A finger lever turns a dispenser's changeover valve by 90°. Heights are from the top face of the boss on which it sits.

- Valve stem: 9 mm in diameter, ending at 7.7 mm, with two flats 6.4 mm apart above 0.2 mm, which lie along the arm when the valve dispenses. A groove 0.4 mm deep runs round it from 1.2 to 3.2 mm.
- Boss: 16.4 mm in diameter with a 9.3 mm hole. Two opposite notches, 2.5 mm deep and reaching 7 mm radius, span 135° each. Seen from above, one runs from 22.5° clockwise to 112.5° anticlockwise of the arm's forward direction.
- The lever points along the arm for dispensing, and is turned clockwise to recirculate. The notches must stop it at both ends.
- Turning takes about 0.3 N m; allow 0.34 N m at the stops.
- Pushes on by hand, and pulls off by hand for cleaning.
- Splashes; steam at 121 °C.
- Annual need: 20,000.

The lever reaches 23 mm from the stem's axis. At 17 mm, where a finger pushes, 0.3 N m is about 18 N. It slopes down from a 10.5 mm high hub to its tip.

Two lugs below the hub run in the notches. Each spans 45°, so a 135° notch leaves 90° of travel. At 0.34 N m and 5.7 mm mean radius they share 60 N. On about 4.6 mm² each, that is 6.5 MPa, which PP bears.

The hub's pocket fits the stem's flats and carries the torque. One free finger, 3 mm wide, hangs from the roof beside the stem. Its bead snaps 0.3 mm into the groove with a sloped face, so a firm pull releases it. The release force is still to be tested.

PP also suits a snap that flexes at every cleaning. The lever is injection moulded and cored from below, which keeps the grip from sinking and gives the finger room to bend.

CAD program (CadQuery, mm):

```python
"""Lever. Z = 0 is its underside, 0.2 mm above the boss's top face.

SPOUT_Z and LEVER_Z are heights above the bench; STEM_TOP and NECK_TOP count from SPOUT_Z.
"""

import math
import cadquery as cq

DRAFT = 0.6
WALL = 2
SPOUT_Z = 272
LEVER_Z = 285.5
LEVER_R = 7.8
LEVER_L = 23
LEVER_H = 10.5
STEM_D = 9
STEM_FLAT = 3.2
STEM_TOP = 21
LUG_R = 6.7
LUG_ANGLE = 45
LUG_H = 2.5
BEAD = 0.3
NECK_TOP = 16.5
FINGER_T = 1.3
FINGER_HALF = 1.5


def outline(*points):
    """A sketch through (x, y) or (x, y, corner radius) points."""
    sketch = cq.Sketch().polygon([p[:2] for p in (*points, points[0])])
    for x, y, *radius in points:
        if radius:
            sketch = sketch.reset().vertices(cq.selectors.NearestToPointSelector((x, y, 0))).fillet(*radius)
    return sketch.reset()


def prism(*points, half):
    """Extrudes an outline of (x, z) points to both sides."""
    return cq.Workplane("XZ", origin=(0, half, 0)).placeSketch(outline(*points)).extrude(2 * half)


def both_sides(*points):
    """An outline that is symmetric about x, from its points on +y."""
    return outline(*[(x, -y, *radius) for x, y, *radius in points], *points[::-1])


def lever_side(inset):
    return prism(
        (-LEVER_R, 0),
        (LEVER_L + 1, 0),
        (LEVER_L + 1, LEVER_H - 4.8 - inset),
        (6, LEVER_H - inset, 40),
        (-LEVER_R, LEVER_H - inset),
        half=LEVER_R,
    )


r, neck, end = STEM_D / 2, SPOUT_Z + NECK_TOP - LEVER_Z, SPOUT_Z + STEM_TOP - LEVER_Z

pocket = (
    cq.Workplane("XY")
    .placeSketch(both_sides((2, 2.7), (7, 2.7), (LEVER_L - 2.2, 1.1, 0.6)))
    .extrude(LEVER_H, taper=1)
    .intersect(lever_side(WALL))
)

part = (
    cq.Workplane("XY")
    .placeSketch(both_sides((-6.6, 6.8, 5.9), (4.5, 6.8, 5), (8.5, 4.6, 5), (LEVER_L, 2.8, 2.6)))
    .extrude(LEVER_H + 1, taper=2)
    .intersect(lever_side(0))
)
part = part.edges().filter(lambda e: e.BoundingBox().zmin > 1).fillet(1.5)
part = part.union(cq.Workplane("XY").circle(LEVER_R).extrude(1.5))

# Two lugs around the stem's bore
bore_r = (STEM_D + 0.4) / 2
lug_x, lug_y = math.sin(math.radians(LUG_ANGLE / 2)), math.cos(math.radians(LUG_ANGLE / 2))
lug = (
    cq.Workplane("XY", origin=(0, 0, -LUG_H))
    .moveTo(bore_r * lug_x, bore_r * lug_y)
    .lineTo(LUG_R * lug_x, LUG_R * lug_y)
    .threePointArc((0, LUG_R), (-LUG_R * lug_x, LUG_R * lug_y))
    .lineTo(-bore_r * lug_x, bore_r * lug_y)
    .threePointArc((0, bore_r), (bore_r * lug_x, bore_r * lug_y))
    .close()
    .extrude(LUG_H)
)
part = part.union(lug).union(lug.mirror("XZ"))

# Socket for the flatted stem, wider towards its mouth
flat_x = math.sqrt(r**2 - STEM_FLAT**2)
socket = (
    cq.Workplane("XY", origin=(0, 0, end))
    .moveTo(flat_x, -STEM_FLAT)
    .threePointArc((r, 0), (flat_x, STEM_FLAT))
    .lineTo(-flat_x, STEM_FLAT)
    .threePointArc((-r, 0), (-flat_x, -STEM_FLAT))
    .close()
    .extrude(-end, taper=-DRAFT)
)
part = part.cut(socket).cut(pocket)

# This free finger snaps into the stem's neck, and lets go at a pull
finger = prism(
    (r - 0.05, end + 1.5),
    (r - 0.05, neck + 0.02),
    (r - BEAD, neck - 0.15),
    (r - BEAD, neck - 0.5),
    (r + 0.2, 0.8),
    (r + FINGER_T, 0.8),
    (r + FINGER_T + 0.3, end + 1.5),
    half=FINGER_HALF,
)

result = part.union(finger)
```
